- Couples an angle sensor's shaft to the output gear of a micro servo, so that the sensor follows without play.
- Sensor shaft: brass, 1.5 mm across, with two flats 1.0 mm apart that rise 1.6 mm above a shoulder.
- Gear: steel, with a socket 2.9 mm square with 0.5 mm corner radii and a 0.3 mm chamfer round its mouth, from 0.2 mm below that shoulder to 1.8 mm above it.
- The two axes may be 0.1 mm apart in any direction, and the gear floats 0.1 mm along its axis. Neither may load the sensor.
- Motion: 85 degrees each way; the torque is only the sensor's friction.
- It is dropped on by hand. -15 to 70 °C, some grease.
- 10,000 a year.

A rigid coupling would push the sensor sideways whenever the axes disagree. This key works as an Oldham disc: it slides one way on the shaft and the other way in the socket.

Its slot is 0.98 mm wide on flats 1.0 mm apart, so it grips lightly, and 1.8 mm long on a 1.5 mm shaft, which leaves 0.15 mm of slide each way. Along the slot's length, four round ribs measure 2.94 mm over their tips in the 2.9 mm socket and take up the play. The body is 2.6 mm the other way, again 0.15 mm of slide each side.

PA6 gives at the ribs and slides on steel and brass without much wear. Injection moulding forms slot and ribs at once.

The key is 1.5 mm high and stays 0.3 mm below the socket's roof, so the gear can float. Both ends of the slot are chamfered, so either end may go on first.

The part in CadQuery (millimetres):

```python
"""Sensor key. The same either way up. Origin: the middle of its lower end."""

import cadquery as cq

SMALL_BREAK = 0.1
SOCKET_W = 2.9
KEY = (2.6, 2.8, 1.5)
KEY_R = 0.5
KEY_SLOT = (0.98, 1.8)
KEY_RIB_R, KEY_RIB_PITCH, KEY_RIB_CRUSH = 0.3, 1.3, 0.02

ribs = (
    cq.Workplane("XY")
    .rarray(KEY_RIB_PITCH, SOCKET_W + 2 * (KEY_RIB_CRUSH - KEY_RIB_R), 2, 2)
    .circle(KEY_RIB_R)
    .extrude(KEY[2])
)
slot = cq.Workplane("XY").rect(*KEY_SLOT).extrude(KEY[2])

key = (
    cq.Workplane("XY")
    .box(*KEY, centered=(True, True, False))
    .edges("|Z")
    .fillet(KEY_R)
    .union(ribs)
    .cut(slot)
)
# the slot's edges at both ends
key = (
    key.faces("|Z")
    .edges(
        cq.selectors.BoxSelector(
            (-KEY_SLOT[0] / 2 - 0.1, -KEY_SLOT[1] / 2 - 0.1, -0.1),
            (KEY_SLOT[0] / 2 + 0.1, KEY_SLOT[1] / 2 + 0.1, KEY[2] + 0.1),
        )
    )
    .chamfer(SMALL_BREAK)
)

result = key
```
